A valve terminal's aluminium rail has a wiring channel that is open at both ends. One part must close either end.

- Measured from the end face's front lower corner, the face is 91.5 mm wide and 23 mm high. The channel spans y 61.5 to 89.5 and z 4 to 19.
- Ribs on both channel sides stand 1.2 mm inward and guide a circuit board. It ends 3.1 mm inside the rail and mustn't slide out.
- A 3 mm vertical hole crosses the channel at y 81, 13.5 mm in. It pierces the floor and enters the roof by 1 mm.
- Deeper than 3 mm, use only y 77 to 84, within 2 mm of floor or roof, to 18 mm.
- Outside, clear an 8 mm screw plug centred at y 54, z 16.
- The far end has the same positions, so the part goes on upside down there.
- It is fitted without tools and can be prised off.
- IP40, -5 to 50 °C, no air pressure. 40,000 a year.

The cover has to close the channel, stop the board and hold itself on, so I mould all three functions in one piece of PA6-GF30.

A 1 mm plate overlaps the channel by at least 1.5 mm all round. Behind it a rim reaches 3 mm in and ends 0.1 mm short of the board. The rim is 24.6 x 14 mm, and the 0.5 mm radius at its foot brings it to 25.6 x 15 mm. That is the width between the ribs and the height of the channel, so the radius centres the cover.

Two arms run on from the rim, one along the floor and one along the roof. With a hook on each side, the cover works either way up. The arms taper from 1.0 to 0.8 mm. Each hook must bend inward 0.6 mm to pass, a strain of about 1.5 x 1.0 x 0.6 / 9.9² = 0.9%, which this plastic takes. The hooks' holding faces slope at 45°, so the cover lets go when prised.

The model, in OpenSCAD:

```openscad
// End cover. The origin is the channel's middle on the rail's end face, at the brief's y 75.5, z 11.5.
// Here x runs to the rail's back, y along its height and z out of the rail.

$fn = 96;

RAIL_W = 91.5;
RAIL_H = 23;
// electrical channel
CHANNEL_Y = 75.5;
CHANNEL_W = 28;
CHANNEL_H = 15;
RIB = 1.2;
END_T = 1;
END_Y = 60;
END_PLUG = 3;
END_ROOT = END_T / 2;  // radius at the foot of the end cover's rim, which runs out at the channel's edge
END_RIM = [CHANNEL_W - 2 * (RIB + END_ROOT), CHANNEL_H - 2 * END_ROOT];
CATCH_X = 13.5;
CATCH_Y = 81;

front = END_Y - CHANNEL_Y;
back = RAIL_W - CHANNEL_Y;
h = RAIL_H / 2;
bow = 1.7;  // bulge of the front edge
arm = (CHANNEL_H - 0.3) / 2;
catch = 1 - CATCH_X;
root = END_RIM[1] / 2 - arm;
eps = 0.01;
steps = 12;  // facets along each arc

module plate() {
    r = (h * h + bow * bow) / (2 * bow);
    half = asin(h / r);
    linear_extrude(END_T)
        polygon(concat(
            [[back, -h], [back, h]],
            [for (i = [-steps:steps])
                let (a = -half * i / steps)
                [front - bow + r - r * cos(a), r * sin(a)]]
        ));
}

// hull of the child, set at the centres of the rim's four corners
module at_corners() {
    hull()
        for (x = [-1, 1], y = [-1, 1])
            translate([x * (END_RIM[0] / 2 - 2 * END_T), y * (END_RIM[1] / 2 - 2 * END_T), 0])
                children();
}

// outside of the rim, flared at its foot
module rim() {
    function flare_r(i) = 2 * END_T + END_ROOT * (1 - cos(90 * i / steps));
    function flare_z(i) = END_ROOT * (sin(90 * i / steps) - 1);

    at_corners()
        translate([0, 0, -END_PLUG])
            cylinder(r = 2 * END_T, h = END_PLUG + eps);
    for (i = [0:steps - 1])
        at_corners()
            rotate_extrude()
                polygon([
                    [0, flare_z(i)],
                    [flare_r(i), flare_z(i)],
                    [flare_r(i + 1), flare_z(i + 1)],
                    [flare_r(i + 1), eps],
                    [0, eps]
                ]);
}

// inside of the rim, rounded at its foot
module rim_hollow() {
    at_corners()
        rotate_extrude()
            polygon(concat(
                [[0, -END_PLUG - eps], [END_T, -END_PLUG - eps]],
                [for (i = [0:steps])
                    let (a = 90 * i / steps)
                    [END_T - END_ROOT * (1 - cos(a)), END_ROOT * (sin(a) - 1)]],
                [[0, 0]]
            ));
}

module arm_part(side, width, corners) {
    translate([CATCH_Y - CHANNEL_Y, 0, 0])
        rotate([90, 0, 90])
            linear_extrude(width, center = true)
                polygon([for (c = corners) [side * (arm + c[0]), c[1]]]);
}

union() {
    difference() {
        union() {
            plate();
            rim();  // centres it in the channel, and stops the long board
        }
        rim_hollow();
    }

    // spring arms, with hooks that let go when the cover is prised off
    for (side = [1, -1]) {
        arm_part(side, 4, [
            [root - END_T, -END_PLUG],
            [root - END_T / 2, -END_PLUG + END_T],  // reaches into the rim
            [root, -END_PLUG],
            [0, catch + 0.35],
            [0, catch - 3],
            [-0.8, catch - 3]
        ]);
        arm_part(side, 1.6, [
            [0, catch + 0.35],
            [0.75, catch - 0.4],
            [0.75, catch - 0.9],
            [0, catch - 2.4],
            [-0.4, catch - 1]  // reaches into the arm
        ]);
    }
}
```
